- Job: carries torque between a keyed shaft and the flexible pack of a pump coupling. 320 Nm steady, 560 Nm peak, both directions, 3,000 rpm.
- Shaft: 48 mm m6, right through, key 14 x 9 to DIN 6885-1. The hub must stay put along it without burring it.
- Datum: the face toward the pack, z = 0; keyway at 0°.
- At 60°, 180° and 300° on a 37 mm radius, 11 mm collars are clamped to this face with 17 kN. Ground 6.1 h6 shanks reach z = 4.5; M6 thread runs from z = 5.5 to 15, its last 0.5 mm chamfered. The nuts are 8 high, 11.6 over corners, and must be filled.
- At 0°, 120° and 240°, same radius, 11 mm washers and 10 mm screw heads reach z = 7.5. They stay free at 1° tilt, with washers 0.25 mm off centre, but must catch if the pack breaks.
- Room: 100 mm across, 45 mm long.
- 4,000 a year.

The keyway decides the material. The nuts' corners come within 31.2 mm of the axis, so the body can be 62 mm across at most. With a 48 mm bore and a keyway 3.8 mm deep, 2.4 mm of wall is left at the keyway's corners. I estimate 540 MPa there at the peak, so I take 42CrMo4 tube, bought quenched and tempered, and turn it with no heating afterwards. The keyway runs through so that it can be broached, with R0.4 corners.

The flange is 6.5 mm thick: the shanks get 4.5 mm of reamed hole and the thread fills the nuts. The other three holes are 11.8 mm, which leaves 0.4 mm round a centred washer and 0.15 mm round one that has slipped aside. At 88 mm across, the flange keeps 1.1 mm outside them.

A radial M6 thread for a flat-point set screw sits opposite the keyway, where the wall is 7 mm instead of 3.2. The hub is 40 mm long, which puts about 167 MPa on a full-length key at the peak.

CAD program (CadQuery, mm):

```python
"""Hub. Pack face on z = 0, keyway toward +x."""

import cadquery as cq

FLANGE_D, FLANGE_T = 88, 6.5
BODY_D = 62
ROOT_R, EDGE = 0.5, 0.3
BOLTS, BOLT_CIRCLE = 6, 74
BOLT_STEP = 360 / BOLTS
FIT_D = 6.1  # H7, for the screws' shanks
CLEAR_D = 11.8  # clears a screw's head
HUB_L = 40
BORE_D, BORE_EDGE = 48, 0.5  # H7, for a 48 m6 shaft
KEY_W, KEY_DEPTH, KEY_R = 14, 3.8, 0.4  # keyway DIN 6885-1, P9, for a key 14 x 9; at the standard's full depth
SET_D = 6
SET_Z = HUB_L / 2


def flange_holes(start, depth):
    """Three large holes from the angle start, and three reamed ones between them."""
    large = (
        cq.Workplane("XY")
        .polarArray(BOLT_CIRCLE / 2, start, 360, BOLTS // 2)
        .circle(CLEAR_D / 2)
        .extrude(depth)
    )
    reamed = (
        cq.Workplane("XY")
        .polarArray(BOLT_CIRCLE / 2, start + BOLT_STEP, 360, BOLTS // 2)
        .circle(FIT_D / 2)
        .extrude(depth)
    )
    return large.union(reamed)


hub = (
    cq.Workplane("XZ")
    .moveTo(BORE_D / 2 + BORE_EDGE, 0)
    .lineTo(FLANGE_D / 2 - EDGE, 0)
    .lineTo(FLANGE_D / 2, EDGE)
    .lineTo(FLANGE_D / 2, FLANGE_T - EDGE)
    .lineTo(FLANGE_D / 2 - EDGE, FLANGE_T)
    .lineTo(BODY_D / 2 + ROOT_R, FLANGE_T)
    .tangentArcPoint((BODY_D / 2, FLANGE_T + ROOT_R), relative=False)
    .lineTo(BODY_D / 2, HUB_L)
    .lineTo(BORE_D / 2 + BORE_EDGE, HUB_L)
    .lineTo(BORE_D / 2, HUB_L - BORE_EDGE)
    .lineTo(BORE_D / 2, BORE_EDGE)
    .close()
    .revolve(360, (0, 0, 0), (0, 1, 0))
)
hub = hub.cut(flange_holes(0, FLANGE_T + ROOT_R))

keyway = (
    cq.Workplane("XY")
    .box(BORE_D / 2 + KEY_DEPTH, KEY_W, HUB_L, centered=(False, True, False))
    .edges("|Z")
    .fillet(KEY_R)
)
set_hole = cq.Workplane("YZ", origin=(0, 0, SET_Z)).circle(SET_D / 2).extrude(-BODY_D)

result = hub.cut(keyway).cut(set_hole)
```
